Job: carry 1.2 A at 20 V from a dock's sprung pin into a cleaning robot, through the plastic floor of its nose. Each robot has two, so 200,000 are needed a year.

Sizes are from the floor's upper face and the contact's middle:

- The floor is 2 mm thick there. Two slots, 5.1 × 1.1 mm, pass through it, 24.6 mm between centres across the robot.
- Between them a raised plastic pad, 23.2 × 8.6 mm, supports the contact. Its face is 3.6 mm below the datum.
- The dock's pin is 4 mm wide. It may arrive 8 mm off to either side and 2 mm off along the robot.
- A lead is soldered on above the floor; 9.5 mm of height is free there, under a steel weight.
- The face is wiped at every docking, on floors that are mopped. It must not work loose.

The pin's errors ask for a face of at least 20 × 8 mm. This one is 22.6 × 9 mm and rests on the plastic pad, so the pin cannot dent it.

Brass C260, 0.4 mm thick, bends sharply without cracking and solders well. Nickel plating protects it from damp and wear. At this volume a progressive die makes it from strip.

Two tabs, 5 mm wide, rise through the slots and are folded inward over the floor after fitting. They hold the contact without screws, and the lead is soldered to one of them. The tab's section of 2 mm² carries 1.2 A at 0.6 A/mm², so it stays cool. The bends have 0.4 mm inner radius, equal to the thickness. From the outer face to the top of the folded tabs the piece is 4.4 mm high, and it grips the floor and the pad between them.

CAD program (CadQuery, mm):

```python
"""Charging contact. The face that the dock touches, and two tabs that are folded over inside the chassis. With `tab`, they still stand, that high. Its origin is the middle of its outer face, 4 mm below the floor's upper face; z points up, and y across the robot."""

import cadquery as cq

WALL = 2.5
FLOOR = 10
CONTACT_L = 25
CONTACT_W = 9
CONTACT_T = 0.4

CONTACT_Z, CONTACT_TAB, CONTACT_BEND, CONTACT_FOLD = 8.5, 5, 0.4, 4
CONTACT_H = FLOOR + WALL + CONTACT_T - CONTACT_Z
tab = 0

outer, high = CONTACT_BEND + CONTACT_T, tab + 5 if tab else CONTACT_H
UPRIGHT = (True, True, False)

inside = (
    cq.Workplane("XY", origin=(0, 0, CONTACT_T))
    .box(CONTACT_TAB, CONTACT_L - 2 * CONTACT_T, high - 2 * CONTACT_T, centered=UPRIGHT)
    .edges("|X")
    .fillet(CONTACT_BEND)
)
gap = cq.Workplane("XY", origin=(0, 0, tab or 2)).box(
    2 * CONTACT_TAB, 40 if tab else CONTACT_L - 2 * CONTACT_FOLD, 20, centered=UPRIGHT
)
face = (
    cq.Workplane("XY")
    .box(CONTACT_W, CONTACT_L - 2 * outer - 0.8, CONTACT_T, centered=UPRIGHT)
    .edges("|Z")
    .fillet(1)
)

contact = (
    cq.Workplane("XY")
    .box(CONTACT_TAB, CONTACT_L, high, centered=UPRIGHT)
    .edges("|X")
    .fillet(outer)
    .cut(inside)
    .cut(gap)
    .union(face)
)

result = contact
```
